Sliding about 31 mm up and down an 18 mm bore in the shin of a prosthetic knee, this piece passes the push between a coil spring below it and a swinging bar above. The spring is 17.4 mm outside and 14.2 mm inside and pushes with up to 95 N; the bar is 2.5 mm thick, has a 7 mm eye on a 4 mm cross pin 14 mm long, with 4 mm of straight knurl at one end, and leans back 28 degrees when the knee is straight. At the top of the stroke a link's round foot, of 8 mm radius, is centred 12 mm behind that pin and 4.8 mm above it, and in front the bore ends 1.3 mm above the pin, where a flat wall 8 mm from the bore's axis takes over. Rain or sweat that gets into the bore must be able to pass, along with the air, through 3 million strides; 2,000 a year.

With the knee straight the bar's lean pushes the piston sideways with about half the spring's force, so it has to slide well without oil. Acetal does that and doesn't rust. It is turned from rod to 17.8 mm, which leaves 0.2 mm of play, and then milled.

The guiding part is 12 mm long, 4 mm above the pin and 8 mm below. Three flats, 7.6 mm from the axis, let air and water by, and the round surfaces between them guide. The front flat also clears the wall above the bore, by 0.4 mm. Below, a 13.4 mm spigot 10 mm long keeps the spring central.

A 2.7 mm slot takes the bar and runs 4.5 mm below the pin, clear of its eye. The cross hole is 3.95 mm, so the pin holds itself in the plastic, and its knurl keeps that hold as the acetal creeps. At the rear a scallop of 10 mm radius leaves about 1.2 mm to the link's foot.

The model, in CadQuery:

```python
"""Piston. Its pin lies along y through the origin."""

import cadquery as cq

END_CHAMFER = 0.5
PISTON_BORE = 18
BAR_SLOT, BAR_SLOT_BEYOND = 2.7, 4.5  # for the bar, and how far it runs below the pin
PIN_D = 4
PIN_SEAT_PLASTIC_D = PIN_D - 0.05
PISTON_D, PISTON_ABOVE, PISTON_BELOW = PISTON_BORE - 0.2, 4, 8
PISTON_FLAT = 7.6  # three flats let air and water by
PISTON_SCALLOP_R, PISTON_SCALLOP_AT = 10, (12.6, 5.3)  # clear of the rear link's foot
GUIDE_D, GUIDE_LENGTH, GUIDE_TIP = 13.4, 10, 1  # the spigot inside the spring
FAR = 120  # clear of any piece

r, guide, tip = PISTON_D / 2, GUIDE_D / 2, -PISTON_BELOW - GUIDE_LENGTH

piston = (
    cq.Workplane("XZ")
    .polyline([
        (0, tip),
        (guide - GUIDE_TIP, tip),
        (guide, tip + GUIDE_TIP),
        (guide, -PISTON_BELOW),
        (r - END_CHAMFER, -PISTON_BELOW),
        (r, END_CHAMFER - PISTON_BELOW),
        (r, PISTON_ABOVE),
        (0, PISTON_ABOVE),
    ])
    .close()
    .revolve(360, (0, 0), (0, 1))
)

flats = (
    cq.Workplane("XY")
    .box(PISTON_BORE, 2 * PISTON_FLAT, FAR, centered=(False, True, True))
    .translate((-PISTON_FLAT, 0, 0))
)
bar_slot = (
    cq.Workplane("XY")
    .box(PISTON_BORE, BAR_SLOT, PISTON_BORE, centered=(True, True, False))
    .translate((0, 0, -BAR_SLOT_BEYOND))
)
pin_seat = cq.Workplane("XZ").circle(PIN_SEAT_PLASTIC_D / 2).extrude(r, both=True)
scallop = (
    cq.Workplane("XZ")
    .moveTo(*PISTON_SCALLOP_AT)
    .circle(PISTON_SCALLOP_R)
    .extrude(r, both=True)
)

result = piston.intersect(flats).cut(bar_slot).cut(pin_seat).cut(scallop)
```
